- Carries a gearmotor over a plate so that its pinion meshes with a large wheel. 200 a year.
- Datum: pinion axis on the plate, with the wheel's axis at x = −105.
- Motor: 56 mm across; face at height 66, pointing down; 32 mm boss, four M5 threads on a 44 mm circle.
- Pinion: up to 33 mm across, below the motor. It must go in and out with the motor. Its lower end slides into a bearing in the plate, which takes part of the tooth load.
- Wheel: 183 mm across, from height 31 to 52. Its 75 mm nut reaches height 65.
- An encoder reader lies at height 66, with two M3 screws at x = −47, y = ±14.
- A cover curves round the wheel's axis at a radius of 136 mm, behind the motor and at all heights.
- The plate takes M5 threads and 6 mm dowels. Screws must be reached from the motor's side.
- Load: up to 1,000 N sideways at the motor face; 22.5 N m motor torque.
- Dry, −23 to 60 °C.

A bridge on two legs suits this: the pinion stands between them, and the wheel enters from the open side. I mill it from 6061, with legs, dowel holes and motor bore cut in one holding, because together they set the gear centres.

- The legs are 60 mm apart and start at x = −15. The wheel's edge there is at −18.6, and the legs' corners clear it by 3.4 mm.
- The rounded corners at the back reach 134.7 mm from the wheel's axis, so they clear the cover by 1.3 mm.
- The top is 9 mm thick, which leaves 57 mm under it, 5 mm above the wheel. Its nose runs out to x = −55 to carry the reader and stops short of the nut.
- Four M5 screws drop down 55 mm deep counterbores in the legs. The whole drive then lifts off from the motor's side.
- Those bores weaken the 14 mm thick legs. Bent across their thickness, the two legs together keep about 2,000 mm³, and 1,000 N × 55 mm / 2,000 mm³ is 28 MPa.
- Two dowels, one in each leg, put the mount back in the same place.

The model, in CadQuery:

```python
"""Motor mount."""

import math
import cadquery as cq

CLEAR = {3: 3.4, 4: 4.5, 5: 5.5, 6: 6.6, 8: 9, 10: 11}
COUNTERBORE = {4: 7.5, 5: 9.5, 6: 11}
DRILL_POINT = 140
LEAD = 0.5  # lead-in on spigots, bores and shaft ends
FIT = 0.02  # interference of a press fit, and play of a slip fit
DOWEL_D = 6
DOWEL_DEEP = 9
MODULE = 1.5
WHEEL_TEETH = 120
PINION_TEETH = 20
CENTRES = MODULE * (WHEEL_TEETH + PINION_TEETH) / 2
MOUNT_H, MOUNT_TOP, MOUNT_LEG, MOUNT_W, MOUNT_R = 66, 9, (-15, 23), 88, 6
MOUNT_GAP, MOUNT_NOSE, MOUNT_NOSE_W, MOUNT_BACK = 60, -55, 42, 28
MOUNT_SCREWS, MOUNT_DOWELS = [(x, y) for x in (-8, 16) for y in (37, -37)], [(4, 37), (4, -37)]
MOUNT_SCREW, MOUNT_SINK = 5, 55
MOTOR_BOSS = 32
MOTOR_PCD = 44
READER_SCREW_R = 58
READER_SCREW_Y = 14
READER_TAP = 3


def point_of(d):
    """Length of a drill's point."""
    return d / 2 / math.tan(math.radians(DRILL_POINT / 2))


def dowel_hole(d):
    core, deep = round(d) - 0.2, DOWEL_DEEP + 0.6
    return (
        cq.Workplane("XZ")
        .polyline([
            (0, 0),
            (d / 2, 0),
            (d / 2, DOWEL_DEEP),
            (core / 2, DOWEL_DEEP),
            (core / 2, deep),
            (0, deep + point_of(core)),
        ])
        .close()
        .revolve(360, (0, 0), (0, 1))
    )


READER_SCREWS = [(READER_SCREW_R - CENTRES, s * READER_SCREW_Y) for s in (1, -1)]

half_outline = [
    (MOUNT_NOSE, MOUNT_NOSE_W / 2),
    (MOUNT_LEG[0], MOUNT_W / 2),
    (MOUNT_LEG[1], MOUNT_W / 2),
    (MOUNT_BACK, MOUNT_NOSE_W / 2 - 5),
]
clear = MOUNT_H - MOUNT_TOP

mount = (
    cq.Workplane("XY")
    .polyline(half_outline + [(x, -y) for x, y in half_outline[::-1]])
    .close()
    .extrude(MOUNT_H)
    .edges("|Z")
    .fillet(MOUNT_R)
)

# room for the pinion between the legs
mount = mount.cut(cq.Workplane("XY").box(2 * MOUNT_W, MOUNT_GAP, clear, centered=(True, True, False)))
# and for the wheel
mount = mount.cut(
    cq.Workplane("XY")
    .box(MOUNT_W, 2 * MOUNT_W, clear, centered=(False, True, False))
    .translate((MOUNT_LEG[0] - MOUNT_W, 0, 0))
)

# motor boss
mount = (
    mount.faces(">Z")
    .workplane(origin=(0, 0, MOUNT_H))
    .hole(MOTOR_BOSS + FIT)
    .faces(">Z")
    .edges(cq.selectors.RadiusNthSelector(-1))
    .chamfer(LEAD)
)

# screws of the motor, the reader and the mount
mount = (
    mount.faces(">Z")
    .workplane(origin=(0, 0, MOUNT_H))
    .polarArray(MOTOR_PCD / 2, 45, 360, 4)
    .hole(CLEAR[5])
    .faces(">Z")
    .workplane(origin=(0, 0, MOUNT_H))
    .pushPoints(READER_SCREWS)
    .hole(READER_TAP)
    .faces(">Z")
    .workplane(origin=(0, 0, MOUNT_H))
    .pushPoints(MOUNT_SCREWS)
    .cboreHole(CLEAR[MOUNT_SCREW], COUNTERBORE[MOUNT_SCREW], MOUNT_SINK)
)

for x, y in MOUNT_DOWELS:
    mount = mount.cut(dowel_hole(DOWEL_D + FIT).translate((x, y, 0)))

result = mount
```
